On a hi-hat clutch, a struck lever has to return by itself and keep its hook engaged. Please design the spring: at least 100 N·mm about the pivot at rest, and still sound after the lever has swung a further 15 degrees, 20,000 times, in sweat and damp.

The pivot's axis is the datum, with heights from the floor of a 12.6 mm round recess in the body; a 9 mm boss stands in its middle. The recess is about 3.1 mm deep. The lever's near face is 4.7 mm above the floor, its far face 7.2 mm. Seen from the lever, a slot 1.8 mm wide runs 9 mm straight down from pivot level, its outer edge 6.1 mm left of the axis.

The lever's blade, 12.5 mm wide and centred on the pivot, points right and 30 degrees down. Push its lower edge up, 15 to 20 mm out: a stop lies nearer in, a paddle further out. Quantity: 10,000 a year.

A torsion spring round the boss fits the recess. I choose 1.2 mm stainless 301 wire, hard drawn, because it needs no plating. The coil has a mean diameter of 11 mm, which leaves 0.4 mm round the boss and 0.2 mm to the recess's wall. At full swing the coil has tightened to about 10.4 mm and still clears the boss by 0.1 mm. About 2.4 turns at 1.35 mm pitch stay below the lever and carry the leg just clear of the recess's rim.

One straight tail, 8 mm long, drops into the body's slot. The other leg runs out beneath the lever and bends up into a claw, which hooks the blade's lower edge about 19 mm from the pivot, between stop and paddle. The claw reaches just past the blade's far face, so it can't slip off.

The relaxed coil has 2.35 turns, and the bending of the legs counts as 0.26 more, so the rate is about 209 N·mm per radian. Wound up 30 degrees at fitting, the spring gives about 109 N·mm at rest and 164 N·mm at full swing. That is 164/0.17 mm³, about 965 MPa in the wire before the effect of curvature. The life is to be tested.

The program draws the spring relaxed, as it is made. Made to its fitted shape, with the claw already at the resting blade, it would give nothing at rest, where 100 N·mm is needed. So the relaxed coil turns 846 degrees, against 876 as fitted, and the leg, 17.4 mm long up to its bend, stands 30 degrees higher until the claw is drawn down and hooked under the blade.

The part in CadQuery (millimetres):

```python
"""Lever spring, drawn relaxed, as it is made; fitting winds it up 30 degrees.

The pivot's axis is Z. Z=0 is the wire's centre at the start of the coil, 0.69 mm above
the recess's floor. Seen from the lever, X points left and Y down.
"""

import math

import cadquery as cq

BLADE_W = 12.5
DROOP = 30
WIND_UP = 30  # at fitting; the relaxed leg stands this much higher
WIRE, LEG_ANGLE = 1.2, 24
COIL_R, COIL_PITCH, COIL_TURNS, TAIL_L, CLAW_R, CLAW_L = 5.5, 1.35, 2, 8, 1.8, 2
HALF = BLADE_W / 2
COIL_ANGLE = 360 * COIL_TURNS + 180 - LEG_ANGLE - WIND_UP
COIL_L = COIL_PITCH * COIL_ANGLE / 360
# The blade is turned back with the leg, so that the leg's length suits the fitted spring
TURN, TILT = math.radians(COIL_ANGLE), math.radians(DROOP - WIND_UP)
COIL_END = cq.Vector(COIL_R * math.cos(TURN), -COIL_R * math.sin(TURN), COIL_L)
LEG_WAY = cq.Vector(-math.sin(TURN), -math.cos(TURN), 0)
BLADE_UP = cq.Vector(-math.sin(TILT), -math.cos(TILT), 0)
LEG_L = (-HALF - WIRE / 2 - COIL_END.dot(BLADE_UP)) / LEG_WAY.dot(BLADE_UP) - CLAW_R
LEG_END = COIL_END + LEG_WAY * LEG_L
CLAW_END = COIL_END + LEG_WAY * (LEG_L + CLAW_R) + cq.Vector(0, 0, CLAW_R + CLAW_L)
BEND_END = CLAW_END - cq.Vector(0, 0, CLAW_L)

tail = cq.Edge.makeLine(cq.Vector(COIL_R, TAIL_L, 0), cq.Vector(COIL_R, 0, 0))
coil = cq.Wire.makeHelix(COIL_PITCH, COIL_L, COIL_R, lefthand=True).Edges()[0]
leg = cq.Edge.makeLine(COIL_END, LEG_END)
bend = cq.Edge.makeTangentArc(LEG_END, LEG_WAY, BEND_END)
claw = cq.Edge.makeLine(BEND_END, CLAW_END)
path = cq.Wire.assembleEdges([tail, coil, leg, bend, claw])

result = (
    cq.Workplane("XZ", origin=(COIL_R, TAIL_L, 0))
    .circle(WIRE / 2)
    .sweep(path, transition="transformed")
)
```
